The white column cover of a robot is in two halves of 2 mm sheet that meet on each side with a 7 mm gap. The gap is a styling line: it should look dark and even, and nobody should see or poke through it. This piece closes it from inside, on the flat side walls.

Measured from the covers' lower edge, the gap's centre line runs straight up to 460 mm. It then slants 59 mm forward while rising to 542 mm, and goes straight up again to the top; both bends have a 20 mm radius. A collar fills the inside up to 24 mm and a cap plate starts at 733 mm. Behind the wall there is at least 15 mm of free depth. There is no load except a hand pressing on the cover. The front half must still come off forward. One per side makes four a year, used outdoors.

A flat strip that follows the gap does the job, so it is routed from 2 mm black ABS; a laser would melt the edges and give off poisonous fumes. The colour runs through the sheet, so the visible line needs no paint. The sheet is a UV-stabilised grade, as plain ABS fades and grows brittle outdoors.

The strip is 28 mm wide on the gap's centre line. Behind the 7 mm gap this leaves 10.5 mm under each cover half: enough to glue it to the rear half, while the front half only lies against it and can be taken off.

It begins 25 mm above the covers' lower edge and ends at 732 mm, 1 mm clear of collar and cap. These two back the ends of the gap. The collar is black, but the cap is painted white, and its edge would show in the top 10 mm of the line. The strip can't cover it, as the cap lies against the covers' inside. So the cap's designer is asked for a black stripe on the edge behind each gap, painted before the covers go on: 15 mm wide, over the full 10 mm of height, with its middle 105 mm from the cap's rear edge. Because it is flat and has no holes, the same blank turned over fits the other side.

The model, in CadQuery:

```python
"""Seam strip, of UV-stabilised black ABS. Heights (z) count from the floor: the covers' lower edge is at z = 602. +x points forward."""

import math
import cadquery as cq

SKIN = 2  # thickness of the strip, the same as that of the covers' sheet
PAD_T = 10
SHROUD_Z = (602, 1345)
SHROUD_SEAM = ((588, 1062), (647, 1144))
CAP_Z = SHROUD_Z[1] - PAD_T
HALF_WIDTH = 14
SEAM_R = 20  # bend radius of the seam line, midway across the strip

(x0, z0), (x1, z1) = SHROUD_SEAM
bottom, top = SHROUD_Z[0] + 25, CAP_Z - 1

# the strip's corners lie on the mitres of the seam's two bends
dx = HALF_WIDTH
dz = HALF_WIDTH * math.tan(math.atan2(x1 - x0, z1 - z0) / 2)
fore_upper, fore_lower = (x1 + dx, z1 - dz), (x0 + dx, z0 - dz)
rear_upper, rear_lower = (x1 - dx, z1 + dz), (x0 - dx, z0 + dz)

result = (
    cq.Workplane("XZ")
    .polyline([
        (x1 + dx, top), fore_upper, fore_lower, (x0 + dx, bottom),
        (x0 - dx, bottom), rear_lower, rear_upper, (x1 - dx, top),
    ])
    .close()
    .extrude(-SKIN)
)

for (x, z), radius in (
    (fore_upper, SEAM_R + HALF_WIDTH),
    (fore_lower, SEAM_R - HALF_WIDTH),
    (rear_upper, SEAM_R - HALF_WIDTH),
    (rear_lower, SEAM_R + HALF_WIDTH),
):
    result = result.edges(cq.selectors.NearestToPointSelector((x, SKIN / 2, z))).fillet(radius)
```
